- Ties the two metal ends of a surge arrester together, so that its column of discs stays pressed. Two per cubicle, 80 a year.
- Datum: the lower end's rim, inner face, on the axis. The upper rim's inner face is 350.2 mm higher. Both rims are 49 mm across.
- Column between them: 36 mm diameter.
- Each metal end has a waist. Measured from its rim, the diameter falls from 36 to 33 mm between 5 and 8 mm, stays so to 16 mm, and is 36 mm again at 19 mm.
- A spring in the column pushes the ends apart with 5 kN for life.
- Up to 36 kV stands along the column in service, so no air may be trapped against the discs.
- Silicone is moulded over it afterwards, with a trunk of 50 mm.
- -25 to 40 C.

This part is a tie rod and an insulator at once, which suits glass roving in epoxy. It is wound straight onto the column while the spring is held compressed. A finished tube could not enter the waists, and would need a gap to slide over the discs, where air would be trapped.

Outside it is a plain cylinder of 42 mm. Over the discs that leaves a 3 mm wall with a section of π/4 × (42² - 36²) = 368 mm², so 5 kN makes 13.6 MPa.

In each waist the wall thickens inward to 4.5 mm. This key carries the spring's force: 5000 N on π/4 × (36² - 33²) = 163 mm² gives 31 MPa, with no reliance on the resin's adhesion to metal.

The winding fills the whole 350.2 mm between the rims. At 42 mm it stays 3.5 mm inside their edges, and leaves 4 mm for the silicone trunk.

The part in build123d (millimetres):

```python
"""Arrester wrap. z = 0 is the lower metal end's outer face; the brief's datum, the inner face of its rim, is at z = 6."""

import math
from build123d import *

EDGE = 0.5
VARISTORS, VARISTOR_D, VARISTOR_H, ELECTRODE_H, ELECTRODE_RIM, CORE_D = 8, 36, 35, 35, 6, 42
DISC_H = 2.2
DISC_SEAT_T = 5
ARRESTER_H = 2 * (ELECTRODE_H + DISC_SEAT_T) + VARISTORS * VARISTOR_H + DISC_H


def outline(corners, plane=Plane.XY):
    """A face through corners (u, v) or (u, v, radius)."""
    points, turns = [Vector(c[0], c[1]) for c in corners], []
    for i, (corner, p) in enumerate(zip(corners, points)):
        if len(corner) < 3:
            turns.append((p, p, p))
            continue
        a, b = (points[i - 1] - p).normalized(), (points[(i + 1) % len(points)] - p).normalized()
        half, r = math.acos(a.dot(b)) / 2, corner[2]
        turns.append((p + a * (r / math.tan(half)), p + (a + b).normalized() * (r / math.sin(half) - r), p + b * (r / math.tan(half))))
    with BuildSketch(plane) as sketch:
        with BuildLine():
            for i, (start, middle, end) in enumerate(turns):
                if (turns[i - 1][2] - start).length > 1e-6:
                    Line(turns[i - 1][2], start)
                if start != end:
                    ThreePointArc(start, middle, end)
        make_face()
    return sketch.sketch


def turned(corners, mode=Mode.ADD, at=Location()):
    """Revolves the profile (radius, z) about the z of at."""
    revolve(outline(corners, Plane(at * Plane.XZ.location)), Axis.Z.located(at), mode=mode)


WAIST = [(VARISTOR_D / 2 - depth, ELECTRODE_RIM + z) for depth, z in ((0, 5), (1.5, 8), (1.5, 16), (0, 19))]
height = ARRESTER_H

low = [(CORE_D / 2, ELECTRODE_RIM), (VARISTOR_D / 2 + EDGE, ELECTRODE_RIM), (VARISTOR_D / 2, ELECTRODE_RIM + EDGE), *WAIST]
with BuildPart() as part:
    turned([*low, *[(r, height - z) for r, z in reversed(low)]])

result = part.part
```
